A folded steel U carries two driven wheels. Its top plate's underside is at z 294 above the ground; its sides' inner faces are at y ±329 from the middle and reach down to z 80. The inside bends have a radius of 8.

Each wheel load puts 246 N m into its side and pushes the side's foot outward. The U hangs from bolts at y ±250, and between them it carries 395 N m. Two cross pieces, one near each end of the U, must hold the feet together and share this.

Things pass through the outer one:
- bumper rods, 20 in diameter, at y ±130, z 205; plates on their tails reach y ±185 and slide through at a hit
- brake handles, 12 in diameter, at y ±104, z 135

They work in road spray. We build 12 carts a year, so 24 pieces.

Holding two feet together is mostly a pull, so a thin plate does it. I take 4 mm S355, laser-cut, 658 × 210, between the sides and up to the top plate.

A window of 420 × 122, from z 118 to 240, clears the rods' tails by 25 at the sides and the handles by about 10 below. It leaves a strip 34 high under it and 54 over it. Between the bolts each piece takes half of 395 N m. Over about 190 mm between the lower strip and the top plate that is 1,040 N, or 8 MPa in the strip.

The upper corners are cut off by 12 to miss the 8 mm bends. The foot ends 4 above the sides' edges, which leaves room for a weld. Only the outer piece needs the window, but both have it, so there is one part to cut. Two 6.6 holes hold the plate while its edges are broken.

CAD program (FreeCAD, mm):

```python
"""Cradle web, drawn flat: x runs across the cart from its middle, y upward from the top plate's underside, which is 294 above the ground."""

import FreeCAD as App
import Part
from FreeCAD import Vector

BEARER_Z = 320
PAD = (40, 40, 20)
CRADLE = 6
CRADLE_TOP = BEARER_Z - PAD[2]
CRADLE_UNDER = CRADLE_TOP - CRADLE
CHEEK_Y = 335
CHEEK_Z = 80
WEB = 4
WEB_WINDOW = (420, 122, 179)   # for the bumper's rods and the brakes' release handles: width, height, z
WEB_TOOL_HOLES = [(-270, -105), (270, -105)]  # M6 screws hold a web by these while its edges are broken
CLEAR = {3: 3.4, 4: 4.5, 5: 5.5, 6: 6.6, 8: 9, 10: 11, 12: 13}


def pierce(points, d):
    """Round holes through the web."""
    return [Part.makeCylinder(d / 2, WEB, Vector(x, y, 0)) for x, y in points]


half, depth = CHEEK_Y - CRADLE, CRADLE_UNDER - CHEEK_Z - 4
outline = Part.makePolygon([
    Vector(-half, -depth, 0),
    Vector(half, -depth, 0),
    Vector(half, -12, 0),
    Vector(half - 12, 0, 0),
    Vector(-half + 12, 0, 0),
    Vector(-half, -12, 0),
    Vector(-half, -depth, 0),
])
web = Part.Face(outline).extrude(Vector(0, 0, WEB))

width, height, z = WEB_WINDOW
window = Part.makeBox(width, height, WEB, Vector(-width / 2, z - CRADLE_UNDER - height / 2, 0))
window = window.makeFillet(15, [e for e in window.Edges if e.BoundBox.ZLength > WEB / 2])

result = web.cut([window] + pierce(WEB_TOOL_HOLES, CLEAR[6]))
Part.show(result)
```
